Three snap-in sockets sit side by side in the earthed steel wall of a lab instrument: mains, USB and serial. The wall is 1.2 mm thick, but the mains inlet's barbs hold only in 2.5 to 3 mm. This part lies on the outside of the wall, makes up the difference and frames the sockets.

All centres are at one height. From the mains inlet's centre, USB is 42 mm toward the front and serial 74 mm. The wall's cut-outs, width by height, are 47.5 x 27.5, 15 x 17 and 26 x 13 mm. Each socket's flange is 4 mm wider and 3.5 mm taller than its cut-out. The barbs, at top and bottom, stand 0.6 mm beyond the cut-out and must catch behind the steel. M3 nuts sit in the wall 36 mm to the rear and 98 mm to the front. The wall is flat for 30 mm above and below.

Plugging in presses the flanges on this part. 300 a year.

With 1.2 mm of steel behind it, a 1.5 mm plate makes 2.7 mm, within what the mains inlet accepts. I cut it by laser from acetal sheet. A separate metal plate round a mains inlet would need its own earth connection; plastic doesn't, and the earthed wall still holds the sockets.

The openings are as wide as the wall's but 1.6 mm taller. That lets the barbs through with 0.2 mm to spare at top and bottom, so they catch on the steel and not on the plastic. The flanges still cover the edge by about 1 mm.

The plate is 146 x 38 mm with 4 mm corners, and so stands 3.5 mm out above and below the largest flange. Two 3.4 mm holes take the M3 screws. Between neighbouring openings at least 10 mm of material remains. A plug's push goes straight through the plate into the wall, so the thin sheet isn't bent.

CAD program (CadQuery, mm):

```python
"""Port plate.

x runs rearward from the instrument's front and y up from the bench,
so the mains inlet's centre is at (602, 88). The face at z = 0 is the outer one.
"""

import cadquery as cq

SKIN = 1.5
PORT_Z, INLET_Y, USB_Y, SERIAL_Y = 88, 602, 560, 528
PORTS = [(INLET_Y, 47.5, 27.5), (USB_Y, 15, 17), (SERIAL_Y, 26, 13)]
PORT_SCREWS = [(504, PORT_Z), (638, PORT_Z)]


def pad(w, h, r, at):
    return (
        cq.Workplane("XY")
        .box(w, h, SKIN, centered=(True, True, False))
        .edges("|Z")
        .fillet(r)
        .translate((at[0], at[1], 0))
    )


plate = pad(644 - 498, 2 * 19, 4, ((498 + 644) / 2, PORT_Z))
for y, w, h in PORTS:
    plate = plate.cut(pad(w, h + 1.6, 1, (y, PORT_Z)))  # clears the barbs

result = (
    plate.faces(">Z")
    .workplane(origin=(0, 0, SKIN))
    .pushPoints(PORT_SCREWS)
    .hole(3.4)
)
```
